Each eye of a toy squid faces sideways, while the head is built of elements stacked upright. This piece turns the direction of attachment.

Datum: the head's axis and the top face of the round plate that it stands on.

- Two studs on the round plate, 12 mm out and 8 mm apart, 4.88 mm across and 1.7 mm high.
- The round plate's edge is 15.9 mm out; the plate is 3.2 mm thick.
- The body shell sits 3.2 mm above the datum and has sockets over the same two places.
- The eye's base plate, 7.8 mm high and 15.8 mm long, takes two studs 8 mm apart. Its middle is 0.7 mm below the datum.
- Outside the round plate's edge, the next parts begin 4.9 mm below the datum.
- An eye is pulled off with up to 20 N.
- 100,000 a year.

A flat plate of 1 x 2 studs, 3.2 mm high, fills the layer between round plate and shell. From its outer edge a flange hangs down past the round plate, 0.1 mm clear of the rim. It ends 4.6 mm below the datum, 0.3 mm above the next parts, and gives the eye's base plate a backing over its whole height.

The flange is 1.6 mm thick. A 20 N pull acts only 0.7 mm below its root: 20 × 0.7 / 6.7 = 2 MPa, so thickness is no strength problem. Its inner face leans away by 0.1 mm for draft.

Two solid studs on top locate in the shell. The two side studs are hollow. The underside has walls and a thin middle pin that grip the two studs below.

I choose ABS for the grip. The piece is injection moulded and parted at the top edge, with one slide for the side studs.

CAD program (CadQuery, mm):

```python
"""Eye bracket. A plate of 1 x 2 studs with a flange that hangs down at +x and has two side studs.
z = 0 is the round plate's top face; the origin is 12 mm out from the head's axis, midway between the two studs below, and +x points outward."""

import cadquery as cq

PITCH = 8.0
PLATE = 3.2
SIDE_GAP = 0.1
ONE, TWO = (n * PITCH - 2 * SIDE_GAP for n in (1, 2))
STUD_D, STUD_H, STUD_BORE = 4.88, 1.7, 3.0
SOCKET_D, SOCKET_H = 4.8, 2.0  # grips a stud by 0.08
SCALLOP = 0.02  # the seat that a stud has in a plate's inner walls
LEAD_IN = 0.3
FLANGE_T = 1.6
EYE_Z = -ONE / 2


def grid(nx, ny):
    """Places on the stud grid, about the origin."""
    return [((i - (nx - 1) / 2) * PITCH, (j - (ny - 1) / 2) * PITCH) for i in range(nx) for j in range(ny)]


def stud(hollow=False):
    part = cq.Workplane("XY").circle(STUD_D / 2).extrude(STUD_H).faces(">Z").edges().chamfer(LEAD_IN)
    if hollow:
        part = part.cut(cq.Workplane("XY").circle(STUD_BORE / 2).extrude(STUD_H))
    return part


def narrow_underside():
    """The hollow under a plate of 1 x 2 studs, long along y: its walls and a middle pin grip two studs."""
    pin = cq.Workplane("XY").circle((PITCH - SOCKET_D) / 2 + SCALLOP).circle(0.7).extrude(SOCKET_H)
    sockets = cq.Workplane("XY").pushPoints(grid(1, 2)).circle(SOCKET_D / 2).extrude(SOCKET_H)
    return (
        cq.Workplane("XY")
        .box(SOCKET_D - 2 * SCALLOP, PITCH + SOCKET_D - 2 * SCALLOP, SOCKET_H, centered=(True, True, False))
        .cut(pin)
        .union(sockets)
    )


back, face = PITCH / 2, PITCH / 2 + FLANGE_T
part = (
    cq.Workplane("XZ")
    .polyline([(-ONE / 2, 0), (back, 0), (back + SIDE_GAP, PLATE - ONE), (face, PLATE - ONE), (face, PLATE), (-ONE / 2, PLATE)])
    .close()
    .extrude(TWO / 2, both=True)
    .cut(narrow_underside())
)
for _, y in grid(1, 2):
    part = part.union(stud().translate((0, y, PLATE)))
    part = part.union(stud(hollow=True).rotate((0, 0, 0), (0, 1, 0), 90).translate((face, y, PLATE + EYE_Z)))

result = part
```
